A robot's tool flange turns in a crossed roller bearing at the front of an aluminium wrist barrel, and this part holds the bearing's outer ring and the oil seal. Take the barrel's front face as datum, positive forward. The bearing, 70 × 86 × 8 mm, sits in an 86 mm bore and ends at −5. The barrel is 91 mm across four flats, its corners lying on about 104 mm; it can take M3 threads on a 94 mm circle near the corners. The flange inside is 75 mm in diameter from −5 to −1, then 72 mm up to +9.5, where the lip of a 72 × 82 × 7 mm seal runs. Stay behind +20 to clear the tool. The tilting moment reaches 88 N m. Oil inside, splashes outside; 3,000 a year.

The wall round the seal is thin and the clamping must stay stiff, so I choose C45 steel, turned from tube. The square outline and the screw holes are then milled.

A spigot follows the bearing into the 86 mm bore and presses on its outer ring. The flange stands 0.2 mm off the barrel, so the screws load the ring and not the housing. A groove in the spigot takes a 1 mm O-ring.

Eight M3 screws sit in pairs at the corners. At 88 N m the most loaded one sees 4 × 88 / (8 × 0.094) = 470 N, well under its preload. Their heads are sunk 3.5 mm.

The seal's seat, 82 mm in diameter and 7 mm deep, opens at the front, where a round rim leaves 2.5 mm of wall. Behind it the bore is 80.5 mm and clears the turning shoulder by 2.75 mm. The cap ends at +13.

The part in build123d (millimetres):

```python
"""J6 bearing cap. Z points forward from the wrist centre; the barrel's front face, the brief's datum, is at z = 75."""

import math
from collections import namedtuple
from build123d import *

HAND = 100
STOCK = 2.5  # on the machined faces of castings
PLAY = 0.04
NIP = 0.2  # a bearing's clamp stands off the housing, so that its screws bear on the ring alone
EDGE = 0.4  # chamfer on turned edges
LEAD_IN, GLAND_LEAD, GLAND_SLOPE = 0.5, 1.5, math.tan(math.radians(30))  # chamfer on the mouths of seats; the longer one where an O-ring slides in
DRILL_POINT = 140
PITCH = {3: 0.5, 4: 0.7, 5: 0.8, 6: 1, 8: 1.25, 10: 1.5, 12: 1.75, 20: 1.5}
CLEARANCE = {3: 3.4, 4: 4.5, 5: 5.5, 6: 6.6, 8: 9, 10: 11}  # ISO 273 medium
COUNTERBORE = {3: 6.5, 4: 8, 5: 9.5, 6: 11, 8: 14.5, 10: 22}
SUNK_HEAD = {3: 6.72, 4: 8.96}  # ISO 10642
AXES = {"+X": ((1, 0, 0), (0, 1, 0)), "-X": ((-1, 0, 0), (0, 1, 0)), "+Y": ((0, 1, 0), (1, 0, 0)), "-Y": ((0, -1, 0), (1, 0, 0)), "+Z": ((0, 0, 1), (1, 0, 0)), "-Z": ((0, 0, -1), (1, 0, 0))}
HERE, OVER = Location(), Rot(180, 0, 0)
CUT, ONLY = Mode.SUBTRACT, Mode.INTERSECT
Cut = namedtuple("Cut", "kind at d depth through cored gland", defaults=(False, 0, False))  # a round cut: drill, tap, ream, sink, cone, bore, seat, groove, or all round a spigot or hub (moat); Z of "at" points out of the metal
Pocket = namedtuple("Pocket", "out floor depth outline cutter")  # a milled face or recess
Bolts = namedtuple("Bolts", "size length grip places sunk", defaults=(False,))  # places lie where the thread begins, Z toward the head
Ring = namedtuple("Ring", "bore outer width")  # a bearing, seal or washer


def spot(axis, level, u=0, v=0):
    """The point at that level of an axis; u and v run along the other two, in the order X, Y, Z."""
    return Vector({"X": (level, u, v), "Y": (u, level, v), "Z": (u, v, level)}[axis[-1]])


def up(z, spin=0):
    return Pos(0, 0, z) * Rot(0, 0, spin)


def polar(r, angle, centre=(0, 0)):
    return centre[0] + r * math.cos(math.radians(angle)), centre[1] + r * math.sin(math.radians(angle))


def spaced(count, first=0):
    return [first + 360 * k / count for k in range(count)]


def circle_of(place, pcd, angles):
    return [place * Pos(*polar(pcd / 2, a)) for a in angles]


def oblong(u0, u1, v0, v1, r=0):
    return [(u0, v0, r), (u1, v0, r), (u1, v1, r), (u0, v1, r)]


def corners(outline):
    """Each corner of an outline as one point, or as the start, middle and end of its radius."""
    found = []
    for before, (u, v, *r), after in zip(outline[-1:] + outline[:-1], outline, outline[1:] + outline[:1]):
        p = Vector(u, v)
        a, b = ((Vector(*q[:2]) - p).normalized() for q in (before, after))
        half = math.radians(a.get_angle(b)) / 2
        arc = [p + a * (r[0] / math.tan(half)), p + (a + b).normalized() * (r[0] / math.sin(half) - r[0]), p + b * (r[0] / math.tan(half))] if any(r) else [p]
        found.append([(q.X, q.Y) for q in arc])
    return found


def sketch(axis, level, outline):
    runs = [[spot(axis, level, *p) for p in corner] for corner in corners(outline)]
    edges = []
    for run, following in zip(runs, runs[1:] + runs[:1]):
        edges += [Edge.make_three_point_arc(*run)] if len(run) == 3 else []
        edges += [Edge.make_line(run[-1], following[0])] if (run[-1] - following[0]).length > 1e-6 else []
    return Face(Wire(edges))


def stepped(outside, inside=()):
    """The section of a round piece. Each side reads z, diameter, z, diameter, ..., z from the bottom up; a diameter of 0 is solid."""
    sides = [[(d, z) for z0, d, z1 in zip(s[::2], s[1::2], s[2::2]) for z in (z0, z1)] for s in (outside, inside or (outside[0], 0, outside[-1]))]
    return sides[0] + sides[1][::-1]


def chamfered(section, edge=EDGE):
    """A section as (radius, z), with its square outer corners broken."""
    points, found = [Vector(d / 2, z) for d, z in section], []
    for before, p, after in zip(points[-1:] + points[:-1], points, points[1:] + points[:1]):
        a, b = before - p, after - p
        square = edge and p.X > 0 and abs(a.dot(b)) < 1e-6 and a.cross(b).Z < 0 and abs(a.X * a.Y) < 1e-6 and min(a.length, b.length) > 2.2 * edge
        found += [p + a.normalized() * edge, p + b.normalized() * edge] if square else [p]
    return [(p.X, p.Y) for p in found]


def softened(solid, axis, levels, edge):
    for level, r in zip(levels, edge if isinstance(edge, tuple) else (edge, edge)):
        if r:
            along = spot(axis, 1)
            solid = solid.fillet(r, [e for e in solid.edges() if all(abs((e @ t).dot(along) - level) < 1e-4 for t in (0, 0.5, 1))])
    return solid


def slab(axis, a, b, outline, edge=0, mode=Mode.ADD):
    """Extrudes an outline from level a to level b; edge rounds the two ends."""
    add(softened(Solid.extrude(sketch(axis, a, outline), spot(axis, b - a)), axis, (a, b), edge), mode=mode)


def spun(points):
    return Solid.revolve(Face(Wire.make_polygon([(r, 0, z) for r, z in points])), 360, Axis.Z)


def turned(section, edge=EDGE, place=HERE, mode=Mode.ADD):
    add(place * spun(chamfered(section, edge)), mode=mode)


def drill_size(cut):
    """Diameter and full depth of the drill that opens a hole."""
    if cut.kind == "tap":
        return round(cut.d - PITCH[cut.d] + 0.01, 1), cut.depth + 2 * PITCH[cut.d]
    return (round(cut.d - (0.2 if cut.d < 13 else 0.5), 1), cut.depth + 1) if cut.kind == "ream" else (cut.d, cut.depth)


def cutter(cut):
    if isinstance(cut, Pocket):
        return Solid.extrude(sketch(cut.out, cut.floor, cut.outline), Vector(AXES[cut.out][0]) * (cut.depth + 0.5))
    r = cut.d / 2
    if cut.kind == "spigot":
        return cut.at * spun([(r - LEAD_IN, 0), (cut.cored / 2, 0), (cut.cored / 2, -cut.depth), (r, -cut.depth), (r, -LEAD_IN)])
    if cut.kind == "moat":
        return cut.at * spun([(r, 0), (cut.cored / 2, 0), (cut.cored / 2, -cut.depth), (r, -cut.depth)])
    wall = [(r, 0), (r, -cut.depth), (0, -cut.depth)]
    if cut.kind == "cone":
        wall = [(r, 0), (0, -r)]
    elif cut.kind == "seat":
        wall = ([(r + GLAND_LEAD * GLAND_SLOPE, 0), (r, -GLAND_LEAD)] if cut.gland else [(r + LEAD_IN, 0), (r, -LEAD_IN)]) + wall[1:]
    elif cut.kind in ("drill", "tap", "ream") and not cut.through:
        d, depth = drill_size(cut)
        wall = wall[:2] + [(d / 2, -cut.depth), (d / 2, -depth)] * (d < cut.d) + [(0, -depth - d / 2 / math.tan(math.radians(DRILL_POINT / 2)))]
    return cut.at * spun([(0, 0), *wall])


def machined(cuts):
    """Takes off the milled faces, then the bores, then the holes."""
    for pocket in (c for c in cuts if isinstance(c, Pocket)):
        add(cutter(pocket), mode=CUT)
    for kinds in (("bore", "spigot", "moat"), ("seat",), ("sink", "cone", "groove"), ("drill", "tap", "ream")):
        if tools := [cutter(c) for c in cuts if isinstance(c, Cut) and c.kind in kinds]:
            add(tools, mode=CUT)


def cleared(bolts, sink=0, frame=HERE, span=None, behind=False):
    """Clearance holes over the span of the grip that is this piece's, with counterbores or countersinks; behind: drilled toward the head."""
    low, high = span or (0, bolts.grip)
    places = [frame.inverse() * p for p in bolts.places]
    cuts = [Cut("drill", p * up(low) * OVER if behind else p * up(high), CLEARANCE[bolts.size], high - low, True) for p in places]
    cuts += [Cut("sink", p * up(high + sink), COUNTERBORE[bolts.size], sink) for p in places if sink]
    return cuts + [Cut("cone", p * up(high), SUNK_HEAD[bolts.size], SUNK_HEAD[bolts.size] / 2) for p in places if bolts.sunk]


SQUEEZED = 1.5
J6_BEARING = Ring(70, 86, 8)
J6_SEAL = Ring(72, 82, 7)
J6_BEARING_Z = 62
BARREL_HALF = 45.5
BARREL_D = 103
J6_BEARING_END = J6_BEARING_Z + J6_BEARING.width
BARREL_END, CAP_GROOVE, CAP_RIM, CAP_END = 75, (71.8, 73.1), 84, 88  # the cap's spigot, with its O-ring, follows the bearing into the same bore
BARREL_FLATS, BARREL_BLANK = (oblong(-half, half, -half, half, r) for half, r in ((BARREL_HALF, 20), (BARREL_HALF + STOCK, 38)))
J6_CAP_BOLTS = Bolts(3, 12, 5.5, circle_of(up(BARREL_END), 94, [a + k for a in spaced(4, 45) for k in (-9, 9)]))
J6_CAP = stepped((J6_BEARING_END, J6_BEARING.outer - PLAY, CAP_GROOVE[0], J6_BEARING.outer - SQUEEZED, CAP_GROOVE[1], J6_BEARING.outer - PLAY, BARREL_END + NIP, BARREL_D, CAP_RIM, 87, CAP_END),
                 (J6_BEARING_END, 80.5, CAP_END - J6_SEAL.width, J6_SEAL.outer, CAP_END))
J6_CAP_CUTS = cleared(J6_CAP_BOLTS, CAP_RIM - BARREL_END - J6_CAP_BOLTS.grip, span=(NIP, J6_CAP_BOLTS.grip))

with BuildPart() as part:
    turned(J6_CAP)
    slab("Z", J6_BEARING_Z, HAND, BARREL_FLATS, mode=ONLY)
    machined(J6_CAP_CUTS)

result = part.part
```
